- Nine of these hold the two halves of a ball bearing's cage together for life.
- Datum: the hole's axis and the plane where the halves meet.
- Joint: two steel strips, each 1 mm thick, with 1.6 mm holes; no play wanted once closed.
- Around the hole: the flat ends 1.07 mm from the axis toward each ball, where a bend of 2 mm radius begins. The strip is 5.4 mm wide across that direction.
- Seals stand 7.3 mm from the joint plane on both sides.
- All nine are closed in one stroke, with the balls already in place.
- 900,000 a year, running in grease.

At 900,000 a year, and closed beside finished balls, the rivet must be cheap and soft. C10C wire is headed cold in one blow; the tail is closed in the cage. As set, the shank has swollen to 1.6 mm and fills both holes over a 2 mm grip, which takes out the play.

Both heads are domes 2.6 mm across and 0.9 mm high, so each overlaps its hole by 0.5 mm all round. They run 0.23 mm onto the bends beside the flat, where the strip has risen only about 0.01 mm. A smaller head would avoid that but hold less rim.

One dome holds about 2.8 mm³, which the tail must supply besides the metal that swells the shank. The heads end 1.9 mm from the joint plane, far from the seals.

CAD program (CadQuery, mm):

```python
"""Rivet. As set: its shank has swollen to fill the holes, and its tail has become the second head.

It lies about z, with z = 0 under the upper head; the cage halves meet at z = -CAGE_T.
"""

import math

import cadquery as cq

CAGE_T = 1
RIVET_HOLE, RIVET_HEAD, RIVET_HEAD_H = 1.6, 2.6, 0.9


def round_headed(d, length, head, head_h):
    dome_r = ((head / 2) ** 2 + head_h**2) / (2 * head_h)
    a = math.asin(head / 2 / dome_r) / 2
    dome_mid = (dome_r * math.sin(a), head_h - dome_r * (1 - math.cos(a)))
    return (
        cq.Workplane("XZ")
        .moveTo(0, head_h)
        .threePointArc(dome_mid, (head / 2, 0))
        .lineTo(d / 2, 0)
        .lineTo(d / 2, -length)
        .lineTo(0, -length)
        .close()
        .revolve(360, (0, 0, 0), (0, 1, 0))
    )


half = round_headed(RIVET_HOLE, CAGE_T, RIVET_HEAD, RIVET_HEAD_H)
rivet = half.mirror("XY", (0, 0, -CAGE_T), union=True)

result = rivet
```
